- Middle layer of a micro servo's case: holds the motor, position sensor and gear pins at their spacing.
- Datum: centre of the upper rim, z up. Lower seam at z −8.4, outline 20.2 × 8.4 mm.
- On y = 0, centres within ±0.02:
  - x −6.1: motor, 6 × 10, front face z −2.5, pinion 2.5 across
  - x −2.8: pin 0.6, foot z −2.4; gear underside z −1.45
  - x 1.1: pin 0.6, foot z −3.4; gear underside z −0.55, tip radius 3.22
  - x 5.6: potentiometer, 6.4 across, 5.8 over flats, 2.6 high, front face z −2.5 with a bush 2.2 across and 0.25 high, notched 0.8 wide and 0.5 deep; shaft 1.4; gear underside z 0.45
- Top cover's sockets: 0.93 at (9, −3.05), slot at (−9, 3.05). Screws 1.0 at the opposite corners.
- Circuit board's top at z −11.4, to be held down.
- Lead, three 0.7 wires resting on a floor at z −13.6 at the +x end, to be gripped.
- Bottom cover: wall 0.9, rebated inside to 0.4 for the top 0.7, to take a dust lip; lead slot 2.2 wide at its floor, flaring 3.5° a side; ledges under the board's long edges at x 0.1, from y ±2.6 outward.
- 25 N downward on the x 5.6 gear.
- 200,000 a year.

The spacing is the hard requirement, so one piece carries all four axes. It is injection moulded in PA6, cored from both ends, with the pin holes and shaft bore on one tool plate.

- A 0.8 mm deck separates gears from motor. Bosses rise from it to 0.05 mm below each gear. The one at x 5.6 takes the 25 N and gives the shaft a bore 1.43 mm across and 2.55 mm long.
- The motor seat has draft, so it can't grip evenly. Four undrafted ribs, 0.1 mm tight on diameter, do that.
- Each pin hole has three lands, 0.03 mm tight, which need less force than a full press fit.
- The potentiometer's pocket leaves it 0.1 mm of float, so only the shaft bore centres it. A key enters its notch, and three lugs are staked over its back.
- Two legs reach the board, with tips 0.05 mm too long that crush.
- A tongue leaves the 0.7 mm wires 0.55 mm.

The part in CadQuery (millimetres):

```python
"""Middle case. Origin: the middle of the upper seam. It is moulded plain, and staked once the potentiometer is in."""

from math import cos, radians, sin, tan
import cadquery as cq

LENGTH, WIDTH, CORNER_R = 20.2, 8.4, 0.8  # at the lower seam, where the case is widest
BOTTOM_H, MIDDLE_H, TOP_H = 6.1, 8.4, 4.7
DRAFT, BOTTOM_DRAFT = 0.5, 1
SEAM_R = 0.08
WALL, INSIDE_R = 0.9, 0.25
LIP_H, LIP_PLAY = 0.6, 0.1  # dust lip at the lower seam
MIDDLE_INSET = MIDDLE_H * tan(radians(DRAFT))
SCREW_X, SCREW_Y = 9.0, 3.05
SCREWS = [(-SCREW_X, -SCREW_Y), (SCREW_X, SCREW_Y)]  # diagonal
CLEAR_D = 1.25
COLUMN_R = 1.15
PEGS = [(x, -y) for x, y in SCREWS]
PEG_D = 0.9
PEG_H = 1.2
PEG_LEAD_IN = 0.35
MESHES = [(0.15, 11, 33, 0.1, 1.05, 0.035), (0.15, 11, 41, 0.1, 1.05, 0.035), (0.25, 9, 27, 0.25, 0.95, 0.035), (0.25, 11, 25, 0.25, 1.0, 0.035), (0.3, 8, 22, 0.15, 0.95, 0.025)]
CENTRES = [module * (pinion + wheel) / 2 for module, pinion, wheel, *_ in MESHES]
OUTPUT_X = 5.6
MAIN_X = OUTPUT_X - CENTRES[4]
SECOND_X = MAIN_X - CENTRES[1]
MOTOR_X = SECOND_X - CENTRES[0]
GEAR_FLOOR, DECK_UNDER = -1.7, -2.5
END_PLAY, RUN_PLAY, TIP_ROOM, LEAD_IN = 0.05, 0.03, 0.2, 0.15
WHEEL_FACE = [0.6, 0.7, 0.9, 1.5, 3.0]  # face widths of the five wheels, from the motor to the output
FIRST_WHEEL_Z = -1.45
WHEEL_GAP = 0.3
WHEEL_Z = [FIRST_WHEEL_Z + sum(WHEEL_FACE[:stage]) + stage * WHEEL_GAP for stage in range(5)]  # undersides of the four compound gears and the output gear
MAIN_PIN_D = 0.6
MAIN_PIN_Z = -3.4
SECOND_PIN_D = 0.6
SECOND_PIN_Z = -2.4
PIN_CHAMFER = 0.1
PIN_BOSS_D = 2.1
SOCKET_PLAY = 0.03
PRESS = 0.1
LIGHT_PRESS = 0.03
SEAT_PLAY = 0.06
SEAT_RIB_R = 0.25
MOTOR_D = 6
MOTOR_SEAT_L, MOTOR_MOUTH_D, SLEEVE_T, PINION_WAY_D = 5.5, 6.3, 0.9, 3.4
POT_D = 6.4
POT_FLATS = 5.8
POT_H = 2.6
POT_BUSH_D = 2.2
POT_BUSH_H = 0.25
POT_BOSS_D = 3.2
POT_SHAFT_D = 1.4
POT_FLOAT, POT_NOTCH_W, POT_NOTCH_DEPTH = 0.1, 0.8, 0.5
STAKE_ANGLES, STAKE_SPAN, STAKE_RADII, STAKE_T, STAKE_DEPTH = (140, 220, 320), 20, (2.85, 3.6, 4.0), 0.3, 0.48
WIRE_D = 0.7
SLOT_W, SLOT_FLARE, LEAD_GRIP = 2.2, 3.5, 0.15
BOARD_T = 0.8
BOARD_Z = 2.3  # the lead passes under the solder joints
LEG_X, LEG_W, LEG_T, LEG_Y, LEG_TIP_H = 0.1, 1.4, 0.8, 2.75, 0.7
RIB_T = 0.7


def level(z, x=0, y=0):
    return cq.Workplane("XY", origin=(x, y, z))


def downward(z, x=0, y=0):
    """A workplane that faces down, so that its y runs the other way."""
    return cq.Workplane(cq.Plane(origin=(x, y, z), xDir=(1, 0, 0), normal=(0, 0, -1)))


def cone(lower_r, upper_r, height, x, y, z):
    """An upright cone that stands on z."""
    return cq.Solid.makeCone(lower_r, upper_r, height, cq.Vector(x, y, z), cq.Vector(0, 0, 1))


def polar(radius, angle):
    return radius * cos(radians(angle)), radius * sin(radians(angle))


def lean(height, angle=DRAFT):
    return height * tan(radians(angle))


def case_outline(inset=0.0):
    return (
        cq.Sketch()
        .rect(LENGTH - 2 * inset, WIDTH - 2 * inset)
        .vertices()
        .fillet(max(CORNER_R - inset, INSIDE_R + 0.15))
        .reset()
    )


def sector(plane, inner, outer, start, end):
    """A ring sector as a closed wire on the given workplane."""
    middle = (start + end) / 2
    return (
        plane.moveTo(*polar(inner, start))
        .lineTo(*polar(outer, start))
        .threePointArc(polar(outer, middle), polar(outer, end))
        .lineTo(*polar(inner, end))
        .threePointArc(polar(inner, middle), polar(inner, start))
        .close()
    )


def tip_radius(module, teeth, shift, addendum):
    return module * (teeth / 2 + addendum + shift)


def wheel_radius(mesh):
    module, _, teeth, shift, addendum, _ = MESHES[mesh]
    return tip_radius(module, teeth, -shift, addendum)


def slot_outline(floor, play=0.0):
    """The corners of the lead slot as seen along x, from its floor up to the lower seam."""
    depth = BOTTOM_H - WALL
    foot, mouth = SLOT_W / 2 - play, SLOT_W / 2 - play + lean(depth, SLOT_FLARE)
    return [(-foot, floor), (foot, floor), (mouth, floor + depth), (-mouth, floor + depth)]


staked = True

depth = MIDDLE_H + DECK_UNDER
case = (
    level(-MIDDLE_H)
    .placeSketch(case_outline())
    .extrude(MIDDLE_H, taper=DRAFT)
    .faces(">Z")
    .edges()
    .fillet(SEAM_R)
)

# Sunk gear floor, less a column in each corner
well = (
    level(GEAR_FLOOR)
    .placeSketch(case_outline(MIDDLE_INSET + WALL))
    .extrude(-GEAR_FLOOR)
    .faces("<Z")
    .edges()
    .fillet(INSIDE_R)
    .cut(level(-TOP_H / 2).pushPoints(SCREWS + PEGS).circle(COLUMN_R).extrude(TOP_H))
)
case = case.cut(well)

# Boss that bears the potentiometer's shaft and, through the third gear, any push on the output
case = case.union(level(GEAR_FLOOR, OUTPUT_X).circle(POT_BOSS_D / 2).extrude(WHEEL_Z[2] - END_PLAY - GEAR_FLOOR))

# Room round the second gear's wheel
case = case.cut(level(WHEEL_Z[1] - WHEEL_GAP, MAIN_X).circle(wheel_radius(1) + TIP_ROOM).extrude(TOP_H))

# Pegs for the top cover
case = case.union(level(0).pushPoints(PEGS).circle(PEG_D / 2).extrude(PEG_H - PEG_LEAD_IN))
for x, y in PEGS:
    case = case.union(cone(PEG_D / 2, PEG_D / 4, PEG_LEAD_IN, x, y, PEG_H - PEG_LEAD_IN))

# Room under the deck, less the motor sleeve, a screw column and two ribs
room = (
    level(-MIDDLE_H)
    .placeSketch(case_outline(WALL))
    .extrude(depth, taper=DRAFT)
    .faces(">Z")
    .edges()
    .fillet(INSIDE_R)
    .cut(
        downward(DECK_UNDER, MOTOR_X + MOTOR_D / 3 - LENGTH / 2)
        .rect(LENGTH, LENGTH)
        .extrude(depth, taper=DRAFT)
    )
    .cut(
        downward(DECK_UNDER)
        .pushPoints([(LEG_X, -LEG_Y - LEG_T / 2), (LEG_X, LEG_Y + LEG_T / 2)])
        .rect(LEG_W + 2 * lean(depth), 2 * LEG_T + 2 * lean(depth))
        .extrude(depth, taper=DRAFT)
    )
)
for x, y, radius in ((MOTOR_X, 0, MOTOR_D / 2 + SLEEVE_T), (*SCREWS[1], COLUMN_R)):
    room = room.cut(cone(radius, radius + lean(depth), depth, x, y, -MIDDLE_H))
case = case.cut(room)

# Dust lip that enters the bottom cover
lip = (
    level(-MIDDLE_H)
    .placeSketch(case_outline((WALL + LIP_PLAY) / 2))
    .extrude(-LIP_H)
    .cut(level(-MIDDLE_H).placeSketch(case_outline(WALL)).extrude(-LIP_H))
    .cut(level(-MIDDLE_H).pushPoints(SCREWS).rect(2 * COLUMN_R + 0.4, 2 * COLUMN_R + 0.4).extrude(-LIP_H))
)
case = case.union(lip)

# The ribs run on as legs that hold the board on its ledges; their tips crush, so that the seam still shuts
leg_l = BOTTOM_H - BOARD_Z - BOARD_T - LEG_TIP_H
case = case.union(
    downward(-MIDDLE_H)
    .pushPoints([(LEG_X, -LEG_Y), (LEG_X, LEG_Y)])
    .rect(LEG_W, LEG_T)
    .extrude(leg_l, taper=DRAFT)
)
tip_h = LEG_TIP_H + PRESS / 2
for y in (-LEG_Y, LEG_Y):
    case = case.union(cone(LEG_T / 8, 0.4 * LEG_T, tip_h, LEG_X, y, -MIDDLE_H - leg_l - tip_h))

# Webs that join the legs to the dust lip
case = case.union(
    downward(-MIDDLE_H)
    .pushPoints([(LEG_X, -LEG_Y - LEG_T / 2), (LEG_X, LEG_Y + LEG_T / 2)])
    .rect(LEG_W, LEG_T)
    .extrude(LIP_H, taper=DRAFT)
)

# Tongue that shuts the lead slot and grips the lead
tongue = (
    downward(-MIDDLE_H, (LENGTH - WALL) / 2)
    .rect(WALL, 2 * SLOT_W)
    .extrude(BOTTOM_H - WALL - WIRE_D + LEAD_GRIP, taper=BOTTOM_DRAFT)
    .intersect(
        cq.Workplane("YZ")
        .polyline(slot_outline(WALL - BOTTOM_H - MIDDLE_H, LIP_PLAY))
        .close()
        .extrude(LENGTH)
    )
)
case = case.union(tongue)

# Potentiometer pocket: the body floats in it and is centred by its shaft alone; a key in its notch keeps it from turning
surround = (
    level(DECK_UNDER, OUTPUT_X)
    .circle(STAKE_RADII[-1])
    .extrude(-POT_H)
    .union(level(DECK_UNDER, OUTPUT_X + WIDTH / 2).rect(WIDTH, WIDTH).extrude(-POT_H))
    .intersect(level(DECK_UNDER).placeSketch(case_outline(WALL / 2)).extrude(-POT_H))
)
key = (
    level(DECK_UNDER, OUTPUT_X + POT_D / 2 + POT_FLOAT)
    .rect(2 * POT_NOTCH_DEPTH, POT_NOTCH_W + LIGHT_PRESS)
    .extrude(-POT_H)
    .edges("|Z")
    .fillet(LEAD_IN)
)
pocket = (
    level(DECK_UNDER, OUTPUT_X)
    .circle(POT_D / 2 + POT_FLOAT)
    .extrude(-POT_H)
    .intersect(level(DECK_UNDER, OUTPUT_X).rect(2 * POT_D, POT_FLATS + 2 * POT_FLOAT).extrude(-POT_H))
    .cut(key)
)
case = case.union(surround).cut(pocket)

# Three lugs that a hot punch pushes from the pocket's rim over the potentiometer's back
if staked:
    lug_r, punch_r, rim_r = STAKE_RADII
    for angle in STAKE_ANGLES:
        start, end = angle - STAKE_SPAN / 2, angle + STAKE_SPAN / 2
        rim = level(DECK_UNDER - POT_H, OUTPUT_X)
        case = case.union(sector(rim, lug_r, punch_r, start, end).extrude(-STAKE_T))
        rim = level(DECK_UNDER - POT_H, OUTPUT_X)
        case = case.cut(sector(rim, punch_r, rim_r, start, end).extrude(STAKE_DEPTH))

# Motor seat with its lead-in, and the way for the pinion; the seat has draft, the four crush ribs that grip have none
seat_r = (MOTOR_D + SEAT_PLAY) / 2
seat = (
    cq.Workplane("XZ", origin=(MOTOR_X, 0, 0))
    .polyline([
        (0, -MIDDLE_H - LIP_H),
        (MOTOR_MOUTH_D / 2, -MIDDLE_H - LIP_H),
        (MOTOR_MOUTH_D / 2, -MIDDLE_H),
        (seat_r + lean(MOTOR_SEAT_L), DECK_UNDER - MOTOR_SEAT_L),
        (seat_r, DECK_UNDER - INSIDE_R),
        (seat_r - INSIDE_R, DECK_UNDER),
        (PINION_WAY_D / 2, DECK_UNDER),
        (PINION_WAY_D / 2, GEAR_FLOOR),
        (0, GEAR_FLOOR),
    ])
    .close()
    .revolve(360, (0, 0, 0), (0, 1, 0))
)
case = case.cut(seat)
case = case.union(
    level(DECK_UNDER, MOTOR_X)
    .polarArray((MOTOR_D - PRESS) / 2 + SEAT_RIB_R, 45, 360, 4)
    .circle(SEAT_RIB_R)
    .extrude(-MOTOR_SEAT_L)
)

# Bosses on which the first two gears run
for x, wheel_z in zip((SECOND_X, MAIN_X), WHEEL_Z):
    case = case.union(level(GEAR_FLOOR, x).circle(PIN_BOSS_D / 2).extrude(wheel_z - END_PLAY - GEAR_FLOOR))
case = case.union(level(DECK_UNDER, MAIN_X).circle(PIN_BOSS_D / 2).extrude(-(DECK_UNDER - MAIN_PIN_Z + RIB_T)))

# Pin holes with three lands each, the way for the potentiometer's shaft, and the screw holes
for x, pin_d, pin_z, wheel_z in ((SECOND_X, SECOND_PIN_D, SECOND_PIN_Z, WHEEL_Z[0]), (MAIN_X, MAIN_PIN_D, MAIN_PIN_Z, WHEEL_Z[1])):
    boss_z = wheel_z - END_PLAY
    pin_hole = (
        level(pin_z, x)
        .circle((pin_d + SOCKET_PLAY) / 2)
        .extrude(boss_z - pin_z)
        .intersect(level(pin_z, x).polygon(3, (pin_d - LIGHT_PRESS) / cos(radians(60))).extrude(boss_z - pin_z))
    )
    case = case.cut(pin_hole)
    case = case.cut(cone(pin_d / 2 - END_PLAY, pin_d / 2 + PIN_CHAMFER, LEAD_IN, x, 0, boss_z - LEAD_IN))
case = case.cut(level(DECK_UNDER, OUTPUT_X).circle((POT_SHAFT_D + RUN_PLAY) / 2).extrude(WHEEL_Z[2] - DECK_UNDER))
case = case.cut(cone(POT_BUSH_D / 2 + 2 * POT_FLOAT, POT_BUSH_D / 2 + POT_FLOAT, POT_BUSH_H + 2 * END_PLAY, OUTPUT_X, 0, DECK_UNDER))
for x, y in SCREWS:
    case = case.cut(cone(CLEAR_D / 2, CLEAR_D / 2 - lean(MIDDLE_H), MIDDLE_H, x, y, -MIDDLE_H))

result = case
```
